A vertical motor stands behind the column of a drill head, under a sheet tower. This part closes the tower's rear against dust and coolant.

Depths are rearward from the motor's axis; heights from the tower's lower edge.

- The side sheets' inner faces are 250 apart; this part closes the space between them.
- Motor: 130 square, up to height 296. It can be shifted 3 rearward to set a belt.
- Motor plate: rear edge 77 back, heights 296 to 312. The finished tower is lowered over motor and plate from above.
- A flat cap closes the top, its underside at 562 and its rear edge 77 back.
- A fixed cable duct lies 15 below the lower edge, and the tower travels over it.
- The head moves at 8 m/min; no outside load but a hand.
- 24 a year.

Lowering the tower over the motor plate fixes the lower part. Its inner face stands 80 back, so it slips past the plate's edge with 3 to spare, and the motor keeps about 12 when shifted fully rearward.

Above height 235 the sheet leans out to 137 back, runs plumb from 285 to 405, then leans in to meet the cap's rear edge at 562. The belly leaves 58 behind the motor plate once the tower is down.

The four flats come from three bends in one 1.9 mm S235 sheet. The bends run across the full 250 width and stiffen it, so it needs no ribs. It is laser-cut as a plain rectangle, folded with inside radii of one thickness, welded between the sides and powder coated with them. The lower edge ends level with the tower's, clear of the duct.

The part in OpenSCAD (millimetres):

```openscad
// Tower back.
//
// The origin is the middle of the lower edge, on the outer face, 81.7 behind the motor's axis; y runs rearward and z up.
// The TOWER_ values are places in the whole machine, where the motor's axis is at y = 1948.3 and the lower edge at z = 1435.

$fn = 96;

SKIN = 1.9;  // covers and panels
SHEET = 3.04;  // the cap, under which this part ends
COLUMN_HALF = 125;
TOWER_TOP = 2000;
TOWER_LOW = 1435;
TOWER_BACK = [[2030, TOWER_LOW], [2030, 1670], [2085, 1720], [2085, 1840], [2025, TOWER_TOP - SHEET]];

function unit(v) = v / norm(v);

// The line that runs t to the left of one through the points.
function inset(points, t) =
    let (
        last = len(points) - 1,
        ways = [for (k = [0 : last - 1]) unit(points[k + 1] - points[k])],
        lefts = [for (w = ways) [-w.y, w.x]]
    )
    [for (k = [0 : last])
        let (a = lefts[max(k - 1, 0)], b = lefts[min(k, last - 1)])
        points[k] + (a + b) * t / (1 + a * b)];

// The arc of radius r that rounds corner b on the way from a to c.
function arc(a, b, c, r) =
    let (
        u = unit(b - a),
        v = unit(c - b),
        turn = atan2(cross(u, v), u * v),
        centre = b + (v - u) * r / abs(cross(u, v)),
        start = atan2(u.y, u.x) - 90 * sign(turn),
        steps = ceil(abs(turn) * $fn / 360)
    )
    [for (i = [0 : steps])
        let (angle = start + turn * i / steps)
        centre + r * [cos(angle), sin(angle)]];

// An open line with round corners; the radius depends on the way it turns.
function rounded(points, r_left, r_right) =
    let (last = len(points) - 1)
    [
        points[0],
        for (k = [1 : last - 1])
            let (
                a = points[k - 1],
                b = points[k],
                c = points[k + 1],
                r = cross(b - a, c - b) > 0 ? r_left : r_right
            )
            each arc(a, b, c, r),
        points[last]
    ];

// The section of a bent sheet that lies to the left of the points; the inside radii are one thickness.
module bent(points, t) {
    near = rounded(points, 2 * t, t);
    other = rounded(inset(points, t), t, 2 * t);
    polygon(concat(near, [for (k = [len(other) - 1 : -1 : 0]) other[k]]));
}

profile = [for (p = TOWER_BACK) p - TOWER_BACK[0]];

translate([-COLUMN_HALF, 0, 0])
    rotate([90, 0, 90])
        linear_extrude(height = 2 * COLUMN_HALF)
            bent(profile, SKIN);
```
